This wheel is the 5:1 second step in a servo, and the space for it is awkward: its axis stands on a fixed tower. Heights are from the deck at the tower's foot, in mm.

- Tower: 7.0 across to 3.6, then a 3.3 neck to 4.6. The wheel drops over it.
- Driver, 9.0 away: steel, 10 teeth, module 0.3, 20°, shift +0.4, from 1.60 to 3.45. Another wheel ends at 1.60 beside it.
- The wheel turns a hardened steel pinion on its own axis. That has a toothed stub, 4.26 across, from 4.65 to 7.2, and wider teeth above.
- A neighbouring gear 6.96 across turns 9.0 away, from 3.5 to 7.6; a larger one sweeps over everything above 7.6.

At stall it takes 14 N at the teeth and passes on 96 mN·m. Speed is up to 740 rpm, in grease. 50,000 a year.

The teeth have to lie low, beside the tower, while the pinion sits above it. So the wheel is a bell. Its 7.8 mm bore clears the tower by 0.4 mm all round, and its ceiling clears the neck by 0.4 mm. Outside it is 9.8 mm, which leaves a 1 mm wall and 0.6 mm to the neighbouring gear.

I turn it from brass C360, mouth outward, in one set-up. The socket is reamed in that set-up, so it runs true to the rim that is then hobbed. The rim has 50 teeth with a shift of −0.4, 15.36 mm across and 1.25 mm wide.

The socket is 4.20 mm wide and 2.2 mm long. The pinion's hard teeth bite 0.03 mm into it, as a knurl would, at any angle. They have to hold 96 / 2.1 = 46 N at that radius.

The part in FreeCAD (millimetres):

```python
"""Second wheel, mouth down; the deck at the tower's foot is at z = 25."""

from math import acos, cos, pi, radians, sin, tan

import FreeCAD as App
import Part
from FreeCAD import Vector


class Gear:
    def __init__(self, module, teeth, shift, low, high, thinning=0.02, topping=0):
        self.module, self.teeth, self.shift = module, teeth, shift
        self.low, self.high = low, high
        self.thinning, self.topping = thinning, topping


PRESSURE_ANGLE, TOPPING = 20, 0.15  # the topping leaves the 10-tooth pinions a land of over 0.45 module
WHEEL_2 = Gear(0.3, 50, -0.4, 26.95, 28.2, thinning=0.03)
PINION_2 = Gear(0.4, 10, 0.4, 32.2, 34.8, topping=TOPPING)
BELL_D, BELL_BORE, BELL_CEILING, BELL_CHAMFER = 9.8, 7.8, 30.0, 0.4
SOCKET_2_D = 4.2


def polar(r, angle):
    return Vector(r * cos(angle), r * sin(angle), 0)


def tip_d(gear):
    return gear.module * (gear.teeth + 2 + 2 * gear.shift - 2 * gear.topping)


def root_d(gear):
    return gear.module * (gear.teeth - 2.5 + 2 * gear.shift)


def flank(gear, top_d):
    """Radius and half angle of a tooth, from its root to the diameter top_d."""
    pressure = radians(PRESSURE_ANGLE)
    pitch_r = gear.module * gear.teeth / 2
    base_r = pitch_r * cos(pressure)
    thickness = gear.module * (pi / 2 + 2 * gear.shift * tan(pressure)) - gear.thinning
    at_base = thickness / (2 * pitch_r) + tan(pressure) - pressure
    start = max(base_r, root_d(gear) / 2)
    radii = [start + (top_d / 2 - start) * k / 4 for k in range(5)]
    points = [(r, at_base - tan(acos(base_r / r)) + acos(base_r / r)) for r in radii]
    return points if start - root_d(gear) / 2 < 0.02 else [(root_d(gear) / 2, at_base), *points]


def spline(points):
    curve = Part.BSplineCurve()
    curve.interpolate(points)
    return curve.toShape()


def teeth(gear):
    """Outline of an involute gear with a tooth on +X."""
    side = flank(gear, tip_d(gear))
    (foot_r, foot), (top_r, top) = side[0], side[-1]
    step, edges = 2 * pi / gear.teeth, []
    for k in range(gear.teeth):
        mid = k * step
        rise = [polar(r, mid - a) for r, a in side]
        fall = [polar(r, mid + a) for r, a in reversed(side)]
        if len(side) > 5:
            edges.append(Part.LineSegment(*rise[:2]).toShape())
        edges.append(spline(rise[-5:]))
        edges.append(Part.Arc(*(polar(top_r, mid + a) for a in (-top, 0, top))).toShape())
        edges.append(spline(fall[:5]))
        if len(side) > 5:
            edges.append(Part.LineSegment(*fall[-2:]).toShape())
        edges.append(Part.Arc(*(polar(foot_r, mid + a) for a in (foot, step / 2, step - foot))).toShape())
    return Part.Face(Part.Wire(edges))


low, high, top = WHEEL_2.low, WHEEL_2.high, PINION_2.low

wheel = teeth(WHEEL_2).extrude(Vector(0, 0, high - low))
wheel.translate(Vector(0, 0, low))

bell = Part.makeCylinder(BELL_D / 2, top - high, Vector(0, 0, high))
rim = [e for e in bell.Edges if abs(e.CenterOfMass.z - top) < 1e-4]
bell = bell.makeChamfer(BELL_CHAMFER, rim)

# The bore is open at the mouth, the socket goes on through the ceiling
bore = Part.makeCylinder(BELL_BORE / 2, BELL_CEILING - low + 1, Vector(0, 0, low - 1))
socket = Part.makeCylinder(SOCKET_2_D / 2, top - low + 2, Vector(0, 0, low - 1))

result = wheel.fuse(bell).cut(bore).cut(socket)
Part.show(result)
```
